A soldering robot's table slides along a bed, and this strip keeps solder beads and flux off the rails and belt below. Heights are from the carriage's underside, widths from the centreline: the carriage's plate fills 0 to 8 mm under the strip, its side walls pass at ±52 mm and the table's underside at 24 mm. A support block 95 mm wide and 10 mm long stands at each end with its top at 10 mm, and end plates 432 mm apart close the ends, each 3 mm thick with 3.4 mm holes at ±46.5 mm, height 14 mm. A hand leaning on mid-span with 50 N must not push the strip onto the carriage. We need 300 a year and can pay for a simple tool.

The strip has to bridge 412 mm between the blocks and sag less than the 2 mm that separates it from the carriage. A flat strip 2.5 mm thick would sag about 8 mm under 50 N. I turn its edges down into ribs 7 mm wide and 8 mm high overall. That raises the second moment to about 1,240 mm⁴, and the sag falls to 50 × 412³ / (48 × 69,000 × 1,240) = 0.9 mm.

The section is constant, so it is extruded in 6063-T6 and sawn to 432 mm. The ribs rest on the end blocks and are thick enough for an M3 thread in each end, 8 mm deep, on the end plates' holes. At 100 mm wide it clears the carriage's walls by 2 mm a side, and its top at 18 mm clears the table by 6 mm. The upper edges are rounded 1.5 mm. Eight shallow flutes run along the top.

The part in CadQuery (millimetres):

```python
"""Y cover."""

import cadquery as cq

BOTH = (-1, 1)
PITCH = {2: 0.4, 2.5: 0.45, 3: 0.5, 4: 0.7, 5: 0.8, 6: 1, 8: 1.25}
TAP_DRILL = {2: 1.6, 2.5: 2.05, 3: 2.5, 4: 3.3, 5: 4.2, 6: 5, 8: 6.8}
Y_HALF = 216
Y_COVER_W, Y_COVER_TOP, Y_COVER_T, Y_COVER_RIB = 100, 18, 2.5, (7, 8)
Y_FLUTE, Y_FLUTES = (1.5, 0.5), [28 + 4.5 * k for k in range(4)]
Y_COVER_SCREWS = [(s * 46.5, 14) for s in BOTH]


def tapped(m, depth):
    """A blind hole has a pitch more thread for the tap's lead, and is drilled two pitches deeper still."""
    thread, drilled = depth + PITCH[m], depth + 3 * PITCH[m]
    r = TAP_DRILL[m] / 2
    return (
        cq.Workplane("XY")
        .polyline([
            (0, 0),
            (0, m / 2),
            (-thread, m / 2),
            (-thread, r),
            (-drilled, r),
            (-drilled - 0.6 * r, 0),
        ])
        .close()
        .revolve(360, (0, 0, 0), (1, 0, 0))
    )


def mirrored(half):
    """An outline from its right half."""
    return [*half, *[(-a, b) for a, b in reversed(half) if a]]


END_BLOCK_TOP = Y_COVER_TOP - Y_COVER_RIB[1]

edge, under = Y_COVER_W / 2, Y_COVER_TOP - Y_COVER_T
flutes = (
    cq.Workplane("YZ")
    .pushPoints([(s * v, Y_COVER_TOP - Y_FLUTE[1] / 2) for s in BOTH for v in Y_FLUTES])
    .rect(*Y_FLUTE)
    .extrude(Y_HALF, both=True)
)
part = (
    cq.Workplane("YZ")
    .polyline(mirrored([
        (edge, Y_COVER_TOP),
        (edge, END_BLOCK_TOP),
        (edge - Y_COVER_RIB[0], END_BLOCK_TOP),
        (edge - Y_COVER_RIB[0], under),
    ]))
    .close()
    .extrude(Y_HALF, both=True)
    .edges("|X and >Z")
    .fillet(1.5)
    .cut(flutes)
)

screw = tapped(3, 8)
for y, z in Y_COVER_SCREWS:
    part = part.cut(screw.translate((Y_HALF, y, z)))
    part = part.cut(screw.rotate((0, 0, 0), (0, 0, 1), 180).translate((-Y_HALF, y, z)))

result = part
```
